- Closes the top of a plug-in mains module, which is opened only for repair.
- Datum: x from the middle, y back from the module's front face, z up from its underside.
- Fits between two case walls, 1.0 thick, inner faces 142.2 apart, tops at z 80.
- Countersunk M3 x 5 screws come through the walls from outside at y 40 and 220, z 73.5. They need threads here.
- The front plate's rear face is at y 1.5. The case's back wall stands at y 256 to 257, top at z 78.
- The module slides rear end first into a bay, under sheet edges at z 82.1. It must not catch on them.
- Live metal inside reaches z 68.4 near the middle.
- 4,500 a year.

The rear edge leads the way into the bay with only about 1 mm above it, so the lid's last 8 mm are bent down by 20 degrees. The edge drops almost 3 mm, and ends 0.3 in front of the back wall.

The lid is 1.0 mm galvanised steel, laser cut and folded. Its top lies at z 81, 1.1 below the sheet edges of the bay. The underside stays 11.6 above the live metal.

Flanges 13 deep stand inside the case walls and meet the screws. A thread cut in 1.0 sheet would have only two turns at 0.5 pitch, so each flange has two 4.2 holes for clinched M3 nuts. The nuts sit 7.5 below the top, clear of the bend, with 3.4 of sheet left under the hole.

The model, in OpenSCAD:

```openscad
// Lid.

$fn = 96;

CASE_W = 144.2;
PLATE_T = 1.5;
CASE_H = 81;
CASE_T = 1;
LID_FLANGE = 13;
RAMP_FROM = 247.5;
RAMP = 8;
RAMP_ANGLE = 20;
CLINCH_HOLE = 4.2;

t = CASE_T;
side = CASE_W / 2 - CASE_T;
eps = 0.01;

// A quarter arc about a centre, as a list of points
function quarter(centre, radius, from, to) =
    let (n = $fn / 4)
    [for (i = [0 : n])
        let (a = from + (to - from) * i / n)
        centre + radius * [cos(a), sin(a)]];

// A point [y, z] on the ramp's bend, at an angle from the vertical
function bend(radius, angle) =
    [RAMP_FROM + radius * sin(angle), CASE_H - 2 * t + radius * cos(angle)];

// the flat panel with a flange down each side
module panel() {
    left = [2 * t - side, CASE_H - 2 * t];
    right = [side - 2 * t, CASE_H - 2 * t];

    translate([0, RAMP_FROM, 0])
        rotate([90, 0, 0])
            linear_extrude(height = RAMP_FROM - PLATE_T)
                polygon(concat(
                    [[-side, CASE_H - LID_FLANGE]],
                    quarter(left, 2 * t, 180, 90),
                    quarter(right, 2 * t, 90, 0),
                    [[side, CASE_H - LID_FLANGE], [side - t, CASE_H - LID_FLANGE]],
                    quarter(right, t, 0, 90),
                    quarter(left, t, 90, 180),
                    [[t - side, CASE_H - LID_FLANGE]]
                ));
}

// the ramp at the end
module ramp() {
    slope = RAMP * [cos(RAMP_ANGLE), -sin(RAMP_ANGLE)];
    steps = 8;

    rotate([90, 0, 90])
        linear_extrude(height = 2 * (side - 2 * t), center = true)
            polygon(concat(
                [[RAMP_FROM - eps, CASE_H]],
                [for (i = [0 : steps]) bend(2 * t, RAMP_ANGLE * i / steps)],
                [bend(2 * t, RAMP_ANGLE) + slope, bend(t, RAMP_ANGLE) + slope],
                [for (i = [steps : -1 : 0]) bend(t, RAMP_ANGLE * i / steps)],
                [[RAMP_FROM - eps, CASE_H - t]]
            ));
}

// clinch holes through both flanges
module clinch_holes() {
    for (y = [40, 220])
        translate([0, y, CASE_H - 7.5])
            rotate([0, 90, 0])
                cylinder(d = CLINCH_HOLE, h = CASE_W, center = true);
}

difference() {
    union() {
        panel();
        ramp();
    }
    clinch_holes();
}
```
